- The fixed front half of a pool robot's top. The rear half is a hinged lid.
- Datum: deck level, centreline, midway between axles; x right, y forward (mm).
- It stands on the deck, half width 155, nose at y 128. The lid's edge is at y −10.2.
- Deck bosses to hold it, for 3.5 mm thread-forming screws: (±64, 21) and (±108, 84).
- Through it pass the pump outlet, 73 across at (0, 40), whose shoulder at z 38 should finish flush; a charging cap, 24.5 at (−99, 48); a button ring, 29 at (97, 52); a 1.2 tether at (−118, 48); and two handle legs, 18 x 15, at x ±52, running forward on the deck.
- The lid's 5 mm hinge pins lie at y 28, z 24, x ±112.7 and ±123.3, in cradles open at the top. They must not lift out.
- At 105° the lid's arms, 6 wide at x ±118, must stop with their upper edge at y −6.6, z 23.7.
- Sun and pool water. 30,000 a year.

This is a large sunlit skin with many openings in one direction, so it is moulded in ASA with a 3.5 mm wall. Its crown is at z 38, level with the outlet's shoulder.

The round openings all taper the same way, so the cavity forms them without slides. Cap and button ring have at least 0.5 mm a side, the outlet 0.4 mm. The tether's hole is 2.4 mm, twice the cord, so that it slides.

The hood also does the hinge's work. Four pads under the skin end 0.2 mm above the pins: the lid turns freely but can't leave its cradles until the hood is off. Two more pads, 12 mm wide at the rear edge, meet the arms at 105°.

The deck lies up to 38 mm below the crown. Screw wells of 8 mm bore reach down to it and end in 2.5 mm floors, so short screws clamp right at the deck.

The model, in FreeCAD:

```python
"""Hood. The fixed front half of the top. Here z counts from the pool's floor: the brief's datum, the deck, is at z = 192."""

import FreeCAD as App
import Part
from FreeCAD import Vector
import math

SIDES = (-1, 1)
SHELL_WALL = 3.5
DRAFT = 0.6
LEAN = math.tan(math.radians(DRAFT))
CLEAR = 3.9
WELL = 8  # bore of a well that sinks a screw's head
WELL_FLOOR = 2.5
DECK_Z = 192
LID_ROWS = [(DECK_Z, 155, -147.6, 128, 35, 51, 2.5), (208.4, 151, -141, 120, 35, 50, 2.5), (218.5, 141.5, -124, 105, 35, 46, 2.5)]
CROWN_ROWS = [LID_ROWS[-1], (224.3, 128, -107, 98, 36, 44, 2.5), (228.3, 105, -80, 89, 36, 42, 2), (230, 68, -46, 80, 30, 34, 1.5)]
SPLIT_Y = -9
HINGE, HINGE_X, HINGE_PIN, LID_OPEN = (28, 216), 118, 5, 105
ARM_DEPTH = 9
ARM_T = 6
ARM_SPOKE = 293
HOOD_SCREWS = [(s * x, y) for s in SIDES for x, y in ((64, 21), (108, 84))]
HANDLE_X = 52
HANDLE_W = 18
HANDLE_H = 15
HANDLE_SCREW_Y = (95, 113)
PUMP_Y = 40
COLLAR_D = 73
PORT_AT = (-99, 48)
CAP_D = 24.5
TETHER_HOLE = 2.4
TETHER_AT = (PORT_AT[0] - 19, PORT_AT[1])
BUTTON_AT = (97, 52)
NECK_D = 24.6


def rod(at, d, length):
    return Part.makeCylinder(d / 2, length, Vector(*at))


def peg(at, d, length):
    """A boss or core pin with draft: it starts at `at`, goes down, and is d across at its tip."""
    return Part.makeCone(d / 2 + length * LEAN, d / 2, length, Vector(*at), Vector(0, 0, -1))


def slab(xs, ys, zs):
    low = [min(pair) for pair in (xs, ys, zs)]
    return Part.makeBox(*(abs(b - a) for a, b in (xs, ys, zs)), Vector(*low))


def span(middle, size):
    return middle - size / 2, middle + size / 2


def pad(xs, ys, root, tip):
    """A block with draft, xs by ys at its root, that narrows to its tip."""
    length = abs(tip - root)
    x, y = abs(xs[1] - xs[0]) / 2, abs(ys[1] - ys[0]) / 2
    tip_x, tip_y = x - length * LEAN, y - length * LEAN
    block = Part.makeWedge(-x, 0, -y, -tip_y, -tip_x, x, length, y, tip_y, tip_x)
    # the wedge narrows along its own y
    turn = App.Rotation(Vector(1, 0, 0), math.copysign(90, tip - root))
    block.Placement = App.Placement(Vector(sum(xs) / 2, sum(ys) / 2, root), turn)
    return block


def bezier(*points):
    curve = Part.BezierCurve()
    curve.setPoles([Vector(*p) for p in points])
    return curve.toShape()


def plan(z, half, tail, nose, corner_x, corner_y, bow):
    """The body's outline at one height: bowed tail and nose, straight sides, and corners that sweep out to them."""
    x = half - corner_x
    edges = []
    for end, inward in ((tail, 1), (nose, -1)):
        edges.append(bezier((-x, end + inward * bow, z), (0, end - inward * bow, z), (x, end + inward * bow, z)))
        for s in SIDES:
            knee = (s * (x + 0.42 * corner_x), end + inward * bow * (1 + 0.84 * corner_x / x), z)
            edges.append(bezier((s * x, end + inward * bow, z), knee, (s * half, end + inward * 0.6 * corner_y, z), (s * half, end + inward * corner_y, z)))
    sides = [Part.LineSegment(Vector(s * half, tail + corner_y, z), Vector(s * half, nose - corner_y, z)).toShape() for s in SIDES]
    return Part.Wire([edges[0], edges[2], sides[1], edges[5], edges[3], edges[4], sides[0], edges[1]])


def inset(row, by, drop=0):
    z, half, tail, front, corner_x, corner_y, bow = row
    return (z - drop, half - by, tail + by, front - by, corner_x - by, corner_y - by, bow)


def hull(rows, ruled=False):
    return Part.makeLoft([plan(*row) for row in rows], True, ruled, False, 8)


def dome(wall=0):
    """Lid and hood as one body; with a wall, the room under them."""
    lower = [inset(row, wall * by, wall * drop) for row, (by, drop) in zip(LID_ROWS, ((1.15, 0.3), (0.9, 0.55), (0.45, 0.88)))]
    crown = [lower[-1], *(inset(row, wall * by, wall * drop) for row, (by, drop) in zip(CROWN_ROWS[1:], ((0.3, 0.95), (0.1, 1), (0, 1))))]
    return hull(lower, True).fuse(hull(crown))


open_spoke = math.radians(ARM_SPOKE - LID_OPEN - 180)
stop = HINGE[1] - (HINGE[0] - SPLIT_Y - 2.4) * math.tan(open_spoke) + ARM_DEPTH / 2 / math.cos(open_spoke)

parts = [peg((x, y, 240), WELL + 3.6, 240 - DECK_Z) for x, y in HOOD_SCREWS]
for s in SIDES:
    parts += [pad(span(x, 2.4), span(HINGE[0], 12), 235, HINGE[1] + HINGE_PIN / 2 + 0.2) for x in span(s * HINGE_X, ARM_T + 4.6)]  # keep the hinge pins down
    parts.append(pad(span(s * HINGE_X, 12), (SPLIT_Y - 1, SPLIT_Y + 2.6), 236, stop))  # the lid's stop
fittings = parts[0].multiFuse(parts[1:])
fittings = fittings.common(dome(SHELL_WALL / 2).multiFuse([rod((x, y, DECK_Z), WELL + 6, 3) for x, y in HOOD_SCREWS]))

hood = dome().cut(dome(SHELL_WALL))
hood = hood.fuse(fittings)
hood = hood.cut(slab((-200, 200), (-200, SPLIT_Y), (150, 260)))
for cutter in (
    peg((0, PUMP_Y, 240), COLLAR_D + 0.8, 20),
    peg((*PORT_AT, 240), CAP_D + 1, 18),
    peg((*BUTTON_AT, 240), NECK_D + 5.6, 20),
    peg((*TETHER_AT, 240), TETHER_HOLE, 20),
):
    hood = hood.cut(cutter)
for s in SIDES:
    hood = hood.cut(pad(span(s * HANDLE_X, HANDLE_W + 1), (HANDLE_SCREW_Y[0], 140), DECK_Z - 1, DECK_Z + HANDLE_H + 0.4))
for x, y in HOOD_SCREWS:
    hood = hood.cut(peg((x, y, 240), WELL, 240 - DECK_Z - WELL_FLOOR))
    hood = hood.cut(rod((x, y, DECK_Z - 1), CLEAR, 5))

result = hood.removeSplitter()
Part.show(result)
```
